Rain must stay out of a drone's battery hatch, while satellite signals reach a receiver just under its cover. Design that cover, 300 a year, for outdoor use. Heights count from the arms' plane. The body's skin rises to a ledge at 51.5 as part of a sphere of radius 210, whose centre lies 86 below the plane. The packs' top corners stand at 62, 141.6 from the axis. A stiffening ring fits inside the cover's rim, and a soft gasket under it pushes up with 17 N in all. Two latches on opposite sides hold the cover down; the catch plate of each needs two 2.4 mm rivets, 8.5 apart, 13.6 mm up the skin from height 52.

The receiver rules out metal. Polycarbonate passes the signals, takes knocks and forms well when hot, and at 300 a year one domed tool and a sheet cost far less than an injection mould of this width. Sun would yellow it and make it brittle, so it gets an opaque paint, free of metal and of solvents that craze it.

I carry on the body's 210 mm sphere to a crown at 124. Water runs off it, and the double curve stiffens a thin sheet, so 0.8 mm is enough for a push of about 8 N at each latch. The dome has 1.2 times the area of its flat disc, so the sheet starts at 1 mm and thins to about 0.83 on average. Over the packs' corners the underside is at 68, which leaves 6 mm.

The rim is trimmed at 52.5, 1 mm above the ledge, so the gasket takes the closing force and the cover's edge never touches the shell. Four holes of 2.5 mm take the rivets. They open into the hatch above the gasket, so each rivet is set wet and its inner end capped, with a sealant that doesn't attack polycarbonate. A 1.2 mm aluminium strip behind each pair takes the rivets' swelling ends, which could crack the bare sheet. The rim alone would bow between two latches, so it relies on the ring inside it.

CAD program (CadQuery, mm):

```python
"""Lid."""

import math
import cadquery as cq

SIDES = (1, -1)
CROWN_Z = 124
CROWN_R = 210
SEAM_Z = 52
SEAM_GAP = 1
LID_WALL = 0.8
SPHERE_Z = CROWN_Z - CROWN_R
LEDGE_Z = SEAM_Z - SEAM_GAP / 2
LATCH_ANGLES = (0, 180)
LATCH_RUN = -5  # the lever's pivot
LATCH_REACH = 15  # the bail's outer end, from the pivot
LATCH_PIVOT_Z = 4.5
LATCH_CRANK = 4
LATCH_HOLES_X = -11.75
BAIL_D = 1.8
BAIL_Z = 3.8  # in the keeper's hook; the shut lever lies 9 degrees past dead centre
KEEPER_HOLES_X = 6
KEEPER_PITCH = 8.5
RIVET_HOLE = 2.5


def on_dome(run, turn):
    """On the dome, so far up from the seam: z stands out of the skin, x points uphill."""
    rise = math.asin((SEAM_Z - SPHERE_Z) / CROWN_R) + run / CROWN_R
    return (
        cq.Location((0, 0, 0), (0, 0, 1), turn)
        * cq.Location((0, 0, SPHERE_Z))
        * cq.Location((0, 0, 0), (0, 1, 0), 90 - math.degrees(rise))
        * cq.Location((0, 0, CROWN_R))
        * cq.Location((0, 0, 0), (0, 0, 1), 180)
    )


def keeper_run():
    """Where the keeper's rivets stand when the shut bail lies in its hook."""
    crank = (-LATCH_CRANK - LATCH_HOLES_X, CROWN_R + LATCH_PIVOT_Z)
    hook = (BAIL_D / 2 - KEEPER_HOLES_X, CROWN_R + BAIL_Z)
    bail = LATCH_CRANK + LATCH_REACH - BAIL_D / 2
    a, b = math.hypot(*crank), math.hypot(*hook)
    between = math.acos((a * a + b * b - bail * bail) / (2 * a * b))
    return LATCH_RUN + LATCH_HOLES_X + CROWN_R * (math.atan2(*crank) + between - math.atan2(*hook))


def pair(seat, pitch):
    return [seat * cq.Location((side * pitch / 2, 0, 0)) for side in SIDES]


LID_SEATS = [
    on_dome(keeper_run(), angle) * cq.Location((0, 0, 0), (0, 0, 1), 90)
    for angle in LATCH_ANGLES
]
LID_RIVETS = [place for seat in LID_SEATS for place in pair(seat, KEEPER_PITCH)]


def under_dome(depth, z):
    """The point (radius, height) that lies so deep under the dome's skin."""
    return math.sqrt((CROWN_R - depth) ** 2 - (z - SPHERE_Z) ** 2), z


def dome(wall, down_to):
    top = CROWN_Z - wall
    return (
        cq.Workplane("XZ")
        .moveTo(0, top)
        .threePointArc(under_dome(wall, (top + down_to) / 2), under_dome(wall, down_to))
        .lineTo(0, down_to)
        .close()
        .revolve(360, (0, 0), (0, 1))
    )


lid = dome(0, LEDGE_Z + SEAM_GAP).cut(dome(LID_WALL, LEDGE_Z))
for place in LID_RIVETS:
    rivet_hole = (
        cq.Workplane(cq.Plane(place))
        .circle(RIVET_HOLE / 2)
        .extrude(2 * LID_WALL, both=True)
    )
    lid = lid.cut(rivet_hole)

result = lid
```
